We need 3,000 a year of the foot that carries the column of a bench mixer. Take the deck's top face as datum. A loose ring 2.7 mm thick lies on the deck and must be centred; below it come 1.5 mm of deck, a 2.7 mm doubler, a 1.4 mm lock washer and an M20 × 1.5 nut 10 mm high. Ring and deck have 20.6 mm holes, and an O-ring of 20 mm bore sits in the ring's underside. The column, 25.4 mm outside, starts 86.7 mm above the deck and has an M20 × 1.5 internal thread 23 mm deep. A collar of 25.6 mm bore slides on the column and must stop at its lower end. A 6 mm cable runs up the middle in push-in bushes for 12 mm holes. The column passes down a bending moment of 8.3 N·m. Ethanol wipes and splashes are routine.

Everything here is round and on one axis, so this is a turned bar of S235, chromed against splashes and wiping.

The body is 27 mm across and 84 mm long, from the ring's top to the column's end. It stands 0.7 mm per side beyond the collar's bore, which makes the stop. A chamfer brings the top edge down to the column's 25.4 mm. Three shallow grooves lie just below it.

Each end has a 20 mm stud with M20 × 1.5 and a relief, so the shoulders seat fully. The column's thread is 23 mm deep, so its stud can't bottom. Below, the stack and nut take 18.2 mm. The first 4 mm there is a plain 20.2 mm pilot that centres the ring and carries the O-ring.

The 12 mm bore takes the cable's bushes. The weakest section is the relief, 17.9 mm outside: 8,300 / 449 = 18 MPa, which is low for this steel.

The model, in CadQuery:

```python
"""Post. z = 0 is the ring's top, 2.7 mm above the deck's top face; z points up."""

import cadquery as cq

COLUMN_D = 25.4
POST_D, POST_L, POST_BORE = 27, 84, 12
POST_GROOVES, POST_GROOVE_W, POST_GROOVE_DEPTH = (4, 7, 10), 0.5, 0.2
POST_THREAD, POST_PITCH, POST_STUD, POST_RELIEF = 20, 1.5, 20, 3  # M20 x 1.5 at both ends
POST_PILOT, POST_PILOT_L = 20.2, 4  # centres the ring and carries the O-ring


def root(thread, pitch):
    """Diameter of a thread's relief and of its chamfer's small end."""
    return thread - 1.4 * pitch


neck = root(POST_THREAD, POST_PITCH)
post = (
    cq.Workplane("XY")
    .circle(POST_D / 2)
    .extrude(POST_L)
    .faces(">Z")
    .edges()
    .chamfer((POST_D - COLUMN_D) / 2)
)
for below in POST_GROOVES:
    post = post.cut(
        cq.Workplane("XY", origin=(0, 0, POST_L - below))
        .circle(POST_D / 2 + 1)
        .circle(POST_D / 2 - POST_GROOVE_DEPTH)
        .extrude(POST_GROOVE_W)
    )
post = post.faces("<Z").workplane().circle(POST_PILOT / 2).extrude(POST_PILOT_L)
for end, length in ((">Z", POST_STUD), ("<Z", POST_STUD - POST_PILOT_L)):
    post = (
        post.faces(end)
        .workplane()
        .circle(neck / 2)
        .extrude(POST_RELIEF)
        .faces(end)
        .workplane()
        .circle(POST_THREAD / 2)
        .extrude(length - POST_RELIEF)
    )
post = post.faces("<Z or >Z").edges().chamfer((POST_THREAD - neck) / 2)
post = post.faces(">Z").workplane().hole(POST_BORE)

result = post
```
